Two contacts, 28 mm apart, take 30 A from a dock's plug into a robot's battery circuit. Each slides in a moulded plastic wall 12 mm thick. The hole is D-shaped, at its tightest 7.2 mm across with the flat 2.8 mm from the axis. Measured from the wall's back, the contact face stands 30 mm forward at rest and must yield by 3 mm. A coil spring of 12 mm outside and 10 mm inside diameter sits on the wall's front and is 14 mm long at rest. Behind the wall a cable's ring terminal for a 5 mm stud must be clamped, and a 10 mm washer stops the forward travel. The plug wipes the face at every charge, in a dusty hall. Make 2,000 a year.

Current and a sliding fit set this part. Copper bar keeps the resistance low, and nickel plating protects the wiped face. The piece is round but for one flat, so it is turned, and the flat is milled.

The head is 17 mm across, which leaves 11 mm between the two contacts. Behind it a 9 mm collar guides the spring from inside. The collar ends 3 mm short of the wall at rest, so it is also the inward stop. The 7 mm stem has its flat 2.7 mm from the axis, over 15 mm: the wall's thickness plus the travel. The flat stops the contact turning while the nut is tightened.

An M5 stud, 8 mm long, takes washer, terminal and nut. The thread relief, 3.8 mm across, is the smallest section. Even if all the current passed there, 30 A over 11.3 mm² would be 2.6 A/mm².

The part in build123d (millimetres):

```python
"""Charge contact."""

from functools import cache
from build123d import *

WALL = 3
GUIDE_L = 9
CONTACT_TRAVEL = 3
CONTACT_SPRING_L = 14
CONTACT_THREAD = 8
STEM_R = 3.5
STEM_FLAT = 2.7


def half_section(points):
    """A closed (radius, z) outline, to be revolved about z."""
    with BuildSketch(Plane.XZ) as section:
        Polygon(*points, align=None)
    return section.sketch


CONTACT_NECK = GUIDE_L + WALL + CONTACT_TRAVEL
CONTACT_HEAD = GUIDE_L + WALL + CONTACT_SPRING_L
CONTACT_OUTSIDE = [(1.8, -CONTACT_THREAD), (2.5, 0.7 - CONTACT_THREAD), (2.5, 0), (STEM_R, 0), (STEM_R, CONTACT_NECK), (4.5, CONTACT_NECK),
                   (4.5, CONTACT_HEAD), (8.5, CONTACT_HEAD), (8.5, CONTACT_HEAD + 4)]
RELIEF_D, RELIEF_W = 3.8, 1.6


@cache
def make_charge_contact():
    with BuildPart() as contact:
        revolve(half_section([(0, -CONTACT_THREAD), *CONTACT_OUTSIDE, (0, CONTACT_OUTSIDE[-1][1])]), Axis.Z)
        with BuildSketch():
            Circle(3)
            Circle(RELIEF_D / 2, mode=Mode.SUBTRACT)
        extrude(amount=-RELIEF_W, mode=Mode.SUBTRACT)
        with Locations((0, STEM_FLAT)):
            Box(2 * STEM_R, STEM_R, CONTACT_NECK, align=(Align.CENTER, Align.MIN, Align.MIN), mode=Mode.SUBTRACT)
    return contact.part


result = make_charge_contact()
```
